We need the battery cover for the back of a toy spider, 200,000 a year. Coordinates are x from the tail, y from the middle and z from the floor, in mm.

- Opening in the shell: x 27.85 to 96.15, y ±27.35. Its front wall leans forward by 0.32 for each mm upward, and is at x 96.15 at z 67. The cover rests on a seat of the shell round the battery bay, which is open from x 30 to 86, y ±22.5. The seat lies 1 mm below the outside, and 1.8 mm below it from x 87.6 forward within y ±14.3. The outside continues the back, an arc through (x, z) 27.5, 79; 55, 82; 83, 78.5, then straight to 97, 64.5.
- Rear edge: the shell has a rim with its underside at z 76.4, open below at y ±10 over a width of 6.6.
- Front: a boss at x 105.3, y 0, top at z 60, in a pocket 13.3 wide that joins the opening, takes a 2.2 screw with a neck 1.6 thick and 3 long.
- Three AA cells lie below, with their tops at up to z 73.3 and y ±22.
- Two trim strips are cemented on top, with 2.4 pegs at x 36, 57 and 78, y ±21.4.
- The spider's crown stands on top, with a 2.6 hole across it for a leash.

A child may lean on it with 50 N. It opens only with a tool, and the screw must stay with it.

The cover has to carry 50 N over a bay 56 mm long and 45 mm wide and still be light, so I mould it in ABS as a 1 mm arched plate with ribs. Three ribs, 0.9 mm thick, cross it at x 39, 53 and 67. Their lower edges stand at z 73.4, just over the largest cells, so they also keep the cells down.

Two hooks, 6 mm wide, reach 1.3 mm under the rear rim. The front edge leans, so that the hatch can swing down about them. One screw then holds the front tab. The plate is 1.8 mm thick round the tab's root, where the load gathers.

The screw's neck turns in a land with a 1.9 mm hole. The 2.2 mm thread taps its way through once and cannot slip back. A raised crown has a 2.6 mm cross hole, which needs a slide in the mould.

I estimate 30 to 38 MPa under a short push of 50 N. That is close to what ABS bears, so it must be tested.

The part in build123d (millimetres):

```python
"""Hatch."""

import math
from functools import cache
from build123d import *

WALL = 1
DRAFT = 1  # degrees
ROOT_R = 0.3
GAP = 0.15  # between mouldings that meet
CLEAR_D = 2.4
HEAD_ROOM_D = 4.8
PEG_D, PEG_PLAY = 2.4, 0.15  # the trim's pegs are cemented into their holes
TROUGH = [(3.2, 24), (5.4, 44), (12, 62.5), (18.5, 71.5), (27.5, 79), (55, 82), (83, 78.5), (97, 64.5), (101.5, 57), (114, 56), (124, 55)]
HATCH_X0, HATCH_X1, HATCH_HALF = 28, 96, 27.2
HATCH_SCREW_X, TAB_Z, TAB_HALF, TAB_RING_Z = 105.3, 60, 6.5, 64.8
HATCH_SEAT_Z, LAND_D, LAND_T = TAB_Z + 2, 1.9, 0.9  # the hatch screw's neck turns in a land that its thread cannot slip through
HATCH_BORDER = [(36.5, 16.4), (40.5, 11), (70.5, 11), (76, 16.4)]
HATCH_CROWN = [(56, 0.6, 81.9), (83, 0.6, 84.6), (89.6, 9, 73.6), (90.6, 9.4, 69), (72, 6.5, 79.6), (56, 0.6, 79)]
LEASH_HOLE = (79.5, 81.6, 2.6)  # x, z, diameter
HATCH_BEAD = [(70, 6), (82, 13), (95, 13), (95, 14.4), (81.4, 14.4), (69, 7)]
CROWN_CORE = [(72, 0.8, 79), (84, 1.4, 79.2), (87.3, 5.4, 74), (87.5, 5.8, 68), (71.6, 2.6, 68)]
ROOT_X, ROOT_HALF, ROOT_T = 87.9, 14, 1.8  # the hatch is thicker round the root of its tab
HOOK_Y, HOOK_W = 10, 6
HOOK_Z = 76.4  # underside of the rim that the hooks catch
HOOK = [(0.1, 78.6), (0.1, HOOK_Z - 0.2), (-1.4, HOOK_Z - 0.2), (-1.4, 75.3), (-0.9, 74.8), (1.5, 74.8), (1.6, 78.9)]  # (distance from HATCH_X0, z)
STRIP_PEG_X, STRIP_PEG_Y = (36, 57, 78), 21.4
CELL_D = 14.3
BAY_HALF = 22.3
BAY_Z = 57.6
CELL_Z = BAY_Z + 1.2 + CELL_D / 2
RIB_X, RIB_HALF = (39, 53, 67), BAY_HALF - 0.6  # ribs that stiffen the hatch and keep the cells down


def both(points):
    """The corners and their mirror images on the other side."""
    return [*points, *[(p[0], -p[1], *p[2:]) for p in reversed(points) if p[1]]]


def facet(corners, inside):
    """The plane through three corners, facing away from a point inside."""
    a, b, c = map(Vector, corners)
    normal = (b - a).cross(c - a)
    return Plane(a, z_dir=normal if normal.dot(a - Vector(inside)) > 0 else -normal)


def walls(plan, z, lean=DRAFT, back=0):
    """The planes round a convex plan at height z. They lean inward going up, or going down if lean is negative."""
    middle = Vector(sum(p[0] for p in plan) / len(plan), sum(p[1] for p in plan) / len(plan), z)
    planes = []
    for a, b in zip(plan, plan[1:] + plan[:1]):
        out = facet([(*a, z), (*b, z), (*a, z + 1)], middle).z_dir
        planes.append(Plane(Vector(*a, z) - out * back, z_dir=out + Vector(0, 0, math.tan(math.radians(lean)))))
    return planes


def level(z, way=1):
    return Plane((0, 0, z), z_dir=(0, 0, way))


def chiselled(planes, inset=0, stock=None):
    """What is left of a block, or of the stock, behind all the planes, each moved in by inset."""
    body = stock or Solid.make_box(600, 600, 300, Plane((-200, -300, -100)))
    for plane in planes:
        body = body.split(plane.offset(-inset), Keep.BOTTOM)
    return body


def gem(corners, inset=0):
    """A faceted body through its corners."""
    with BuildPart() as body:
        ConvexPolyhedron(corners)
    return chiselled([Plane(f.center(), z_dir=f.normal_at()) for f in body.faces()], inset) if inset else body.part.solid()


def cone(x, y, z0, z1, d, draft=0.6):
    """A round post or hole of diameter d at z0 that narrows toward z1, or widens if draft is negative."""
    tip = d - 2 * abs(z1 - z0) * math.tan(math.radians(draft))
    plane = Plane((x, y, z0), z_dir=(0, 0, z1 - z0), x_dir=(1, 0, 0))
    return Solid.make_cone(d / 2, tip / 2, abs(z1 - z0), plane) if draft else Solid.make_cylinder(d / 2, abs(z1 - z0), plane)


def rod(start, way, length, d, tip=None):
    plane = Plane(start, z_dir=way)
    return Solid.make_cone(d / 2, tip / 2, length, plane) if tip else Solid.make_cylinder(d / 2, length, plane)


def brick(x0, x1, y0, y1, z0, z1, draft=0.0):
    """A block of these sizes at z0 that narrows toward z1 by its draft."""
    (x0, x1), (y0, y1), e = sorted((x0, x1)), sorted((y0, y1)), abs(z1 - z0) * math.tan(math.radians(draft))
    return gem([(x, y, z) for z, k in ((z0, 0), (z1, e)) for x in (x0 + k, x1 - k) for y in (y0 + k, y1 - k)])


def outline(points, arcs=()):
    """A flat face through the points; those whose numbers are in arcs lie in the middle of an arc."""
    if sum(p[0] * q[1] - q[0] * p[1] for p, q in zip(points, [*points[1:], points[0]])) < 0:
        points, arcs = [points[0], *points[:0:-1]], [len(points) - k for k in arcs]
    ring, edges = [*points, points[0]], []
    for k in range(len(points)):
        if k in arcs:
            edges.append(Edge.make_three_point_arc(*ring[k - 1:k + 2]))
        elif k + 1 not in arcs:
            edges.append(Edge.make_line(ring[k], ring[k + 1]))
    return Face(Wire(edges))


def across(face, y0, y1):
    """A side outline (x, z) drawn out from y0 to y1."""
    return Solid.extrude(Plane.XZ.offset(-y0) * face, (0, y1 - y0, 0))


def upright(face, z0, z1):
    return Solid.extrude(Plane.XY.offset(z0) * face, (0, 0, z1 - z0))


def shrunk(face, by):
    return Face(face.outer_wire().offset_2d(-by, Kind.INTERSECTION)) if by else face


def corners_of(body, way=1, least=45):
    """The edges at which a body's faces turn by more than least degrees: its inside corners, or with way -1 its outside ones."""
    normals, found = {}, ShapeList()
    for side in body.faces():
        for edge in side.edges():
            normal = side.normal_at(edge @ 0.5)
            if edge in normals and way * normals[edge].cross(normal).dot(edge % 0.5) > 0 and normals[edge].get_angle(normal) > least:
                found.append(edge)
            normals[edge] = normal
    return found


def scaled(points, f):
    middle = sum(map(Vector, points), Vector()) / len(points)
    return [middle + (Vector(p) - middle) * f for p in points]


def pair(shape):
    return [shape, shape.mirror(Plane.XZ)]


def back_line(points, inset=0):
    return shrunk(outline([*points, (points[-1][0], 10), (points[0][0], 10)], (1, 3, 5)), inset)


@cache
def trough(inset=0):
    return across(back_line(TROUGH, inset), -40, 40)


def relief(plane, points, high, shrink=0.85, deep=0.6):
    """A block on a sloping face, drawn straight up so that it leaves the mould. Here it cuts the sign into the crown."""
    ring, up = [plane.from_local_coords(p) for p in points], Vector(0, 0, 1 / plane.z_dir.Z)
    return gem([*[p - up * deep for p in ring], *[p + up * high for p in scaled(ring, shrink)]])


def hatch_pocket(inset=0):
    plan = both([(HATCH_X0 - GAP, HATCH_HALF + GAP), (HATCH_X1 + GAP, HATCH_HALF + GAP)])
    front = Plane((HATCH_X1 + GAP, 0, 67), z_dir=(1, 0, -0.32))  # leans, so that the hatch can swing up about its hooks
    return chiselled([*[wall for wall in walls(plan, 78, -DRAFT) if wall.z_dir.X < 0.9], front, level(50, -1), level(100)], inset)


def tab_shape(half, x0, z0, z1, draft=2):
    """The hatch's tab, with a round front end."""
    plan = outline([(x0, -half), (HATCH_SCREW_X, -half), (HATCH_SCREW_X + half, 0), (HATCH_SCREW_X, half), (x0, half)], (2,))
    return Solid.extrude_taper(Plane.XY.offset(z0) * plan, (0, 0, z1 - z0), draft)


def tab_root(grow=0):
    return brick(ROOT_X - grow, 100, -ROOT_HALF - grow, ROOT_HALF + grow, 55, 80, -0.6)


def strip_pegs(d, top):
    return [cone(x, STRIP_PEG_Y, 70, top, d, 0) for x in STRIP_PEG_X]


with BuildPart() as hatch:
    add(trough() & hatch_pocket(GAP))
    add(pair(trough(-0.6) & upright(outline(HATCH_BORDER), 70, 90)))
    add(pair(trough(-0.5) & upright(outline(HATCH_BEAD), 60, 90)))
    add(trough(-0.5) & upright(outline(both([(HATCH_X0 + 0.6, 8), (HATCH_X0 + 7, 4.6)])), 70, 90))
    add(gem(both(HATCH_CROWN)))
    add(trough(WALL) - (tab_root() - trough(ROOT_T)), mode=Mode.SUBTRACT)
    front = facet([HATCH_CROWN[1], *both(HATCH_CROWN[2:3])], (70, 0, 70))
    sign = [front.to_local_coords(p) for p in scaled([(83, 0, 84.6), *both(HATCH_CROWN[2:3])], 0.62)]
    add(relief(front.offset(-0.1), sign, 1, 1.25, 0.5), mode=Mode.SUBTRACT)
    add(gem(both(CROWN_CORE)), mode=Mode.SUBTRACT)
    add(rod((LEASH_HOLE[0], -8, LEASH_HOLE[1]), (0, 1, 0), 16, LEASH_HOLE[2]), mode=Mode.SUBTRACT)
    add(tab_shape(TAB_HALF, HATCH_X1 - 0.1, TAB_Z, TAB_Z + 1.8))
    add(gem(both([(HATCH_X1 + dx - e, TAB_HALF - 0.15 + e, z) for dx in (-1.7, 0.2) for e, z in ((0, TAB_Z), (0.08, 66))])))
    add(cone(HATCH_SCREW_X, 0, TAB_Z + 1, TAB_RING_Z, 8.8, 3))
    add(cone(HATCH_SCREW_X, 0, HATCH_SEAT_Z, TAB_RING_Z, HEAD_ROOM_D - 0.2, -2), mode=Mode.SUBTRACT)
    add([cone(HATCH_SCREW_X, 0, TAB_Z, z, d, 0) for z, d in ((TAB_RING_Z, LAND_D), (HATCH_SEAT_Z - LAND_T, CLEAR_D))], mode=Mode.SUBTRACT)
    add(pair(across(outline([(HATCH_X0 + dx, z) for dx, z in HOOK]), HOOK_Y - HOOK_W / 2, HOOK_Y + HOOK_W / 2)))
    add([brick(x - 0.45, x + 0.45, -RIB_HALF, RIB_HALF, CELL_Z + CELL_D / 2 + 0.3, 84, -0.6) & trough(WALL / 2) for x in RIB_X])
    fillet(hatch.edges(Select.NEW), ROOT_R)
    roots = [(HATCH_X1, 0, TAB_Z + 1.8), *[(HATCH_X0 + HOOK[-1][0], side * HOOK_Y, HOOK[-1][1]) for side in (1, -1)]]  # of the tab and the hooks
    fillet([corners_of(hatch.part).sort_by_distance(root)[0] for root in roots], ROOT_R)
    add([hole for peg in strip_pegs(PEG_D + PEG_PLAY, 90) for hole in pair(peg)], mode=Mode.SUBTRACT)

result = hatch.part
```
